Wanted: the driving pulley for a chaff cutter's belt drive.

All distances run outward from the motor shaft's shoulder.
- Motor shaft: 24 mm diameter, 50 mm long, with an 8 × 7 × 40 mm key lying between 5 and 45 mm.
- Belt: one cogged XPA belt in an SPA groove, centred 29.5 mm out. The belt's smallest recommended pitch diameter is 63 mm.
- Driven pulley: 200 mm pitch diameter, to turn at 1,000–1,100 rpm.
- Nothing else stands near the shaft's end.

The motor gives 2.2 kW at 2,800 rpm. It starts under load several times a day, in dust. The pulley must come off with ordinary tools when a dealer changes the motor. Yearly need: 2,000.

For 1,050 rpm, the middle of the range, the pitch diameter is 200 × 1,050 / 2,800 = 75 mm. That is above the belt's 63 mm minimum. At this size the SPA groove has a 34° angle.

The pulley is a compact solid, 81.6 mm across, so I turn it from continuous-cast iron bar and need no pattern. The rim is 35 mm wide and has two grooves 15 mm apart. The belt runs in the outer one; the inner is spare.

A boss 46 mm in diameter brings the length to 48 mm. With the belt in line, the pulley covers the shaft from 4.5 mm out to just past its end. The boss takes an M8 set screw 46 mm out, beyond the rim where a key reaches it, and still on the shaft.

The keyway is broached. Torque is 2,200 / 293 = 7.5 Nm, so the key carries 7.5 / 0.012 = 625 N.

The machine's belt guard ends about 275 mm above the motor shaft. By itself it leaves this pulley uncovered, and a hand can be drawn in where the belt meets it. I therefore ask the belt guard's designer to carry the guard down round the pulley and the lower belt, bolted on so that it opens only with a tool. Its outer wall can run straight down, 70 mm out, which clears the pulley's end at 52.5 mm by 17.5 mm. The pulley's radius is 40.8 mm, and the motor slides up to 46 mm to the rear as the belt is tightened. So the guard must reach 55 mm ahead of the shaft, 100 mm behind it and 60 mm below it. A separate back plate, level with the shaft's shoulder and slotted for the motor's nose, closes the side towards the motor and stays 4.5 mm clear of the pulley. As the motor slides, the slot leaves up to 46 mm open beside the nose, where a finger could reach the belt. So strips must be bolted over the rest of the slot, on the motor's side, once the belt is tight. The machine must not run until this guard is on.

The part in FreeCAD (millimetres):

```python
"""Motor pulley. Its inner face is at z = 0, 4.5 mm out from the shaft's shoulder, and z runs outward."""

from math import radians, tan

import FreeCAD as App
import Part
from FreeCAD import Vector

MOTOR_SHAFT = 24
SMALL_PITCH_D = 75
VEE_W, VEE_OVER, VEE_UNDER, VEE_PITCH, VEE_EDGE = 11, 3.3, 11, 15, 10


def key_size(shaft):
    """DIN 6885: width, height, and the seat's floor from the axis."""
    return (6, 6, shaft / 2 - 3.5) if shaft <= 22 else (8, 7, shaft / 2 - 4)


def keyway(shaft, hardened=False):
    """A hub's keyway on +x: width, and its floor from the axis."""
    width, height, floor = key_size(shaft)
    return width + (0.1 if hardened else 0.05), floor + height + 0.3


def cut_keyed_bore(body, shaft, length, screw=None, hardened=False):
    """Bore and keyway, and an M8 set screw's hole on +y at height screw."""
    width, reach = keyway(shaft, hardened)
    body = body.cut(Part.makeCylinder(shaft / 2, length))
    body = body.cut(Part.makeBox(reach, width, length, Vector(0, -width / 2, 0)))
    if screw:
        body = body.cut(Part.makeCylinder(4, 28, Vector(0, 0, screw), Vector(0, 1, 0)))
    return body


def vee(pitch_d, z, over=VEE_OVER, under=VEE_UNDER):
    """An SPA groove or belt (ISO 4183), as (r, z)."""
    slope = tan(radians(19 if pitch_d > 118 else 17))
    return [(pitch_d / 2 + h, z + side * (VEE_W / 2 + h * slope)) for h, side in ((over, -1), (-under, -1), (-under, 1), (over, 1))]


def make_turned(points):
    outline = [Vector(r, 0, z) for r, z in points]
    face = Part.Face(Part.makePolygon(outline + outline[:1]))
    return face.revolve(Vector(0, 0, 0), Vector(0, 0, 1), 360)


WHEEL_BOSS = 23
SMALL_PULLEY_L = 48
SMALL_PULLEY_SCREW = 41.5

rim_r = SMALL_PITCH_D / 2 + VEE_OVER
rim_l = 2 * VEE_EDGE + VEE_PITCH

profile = [(0, 0), (rim_r, 0)]
for z in (VEE_EDGE, VEE_EDGE + VEE_PITCH):  # the inner groove is spare
    profile += vee(SMALL_PITCH_D, z)
profile += [(rim_r, rim_l), (WHEEL_BOSS, rim_l), (WHEEL_BOSS, SMALL_PULLEY_L), (0, SMALL_PULLEY_L)]
pulley = make_turned(profile)

result = cut_keyed_bore(pulley, MOTOR_SHAFT, SMALL_PULLEY_L, SMALL_PULLEY_SCREW)
Part.show(result)
```
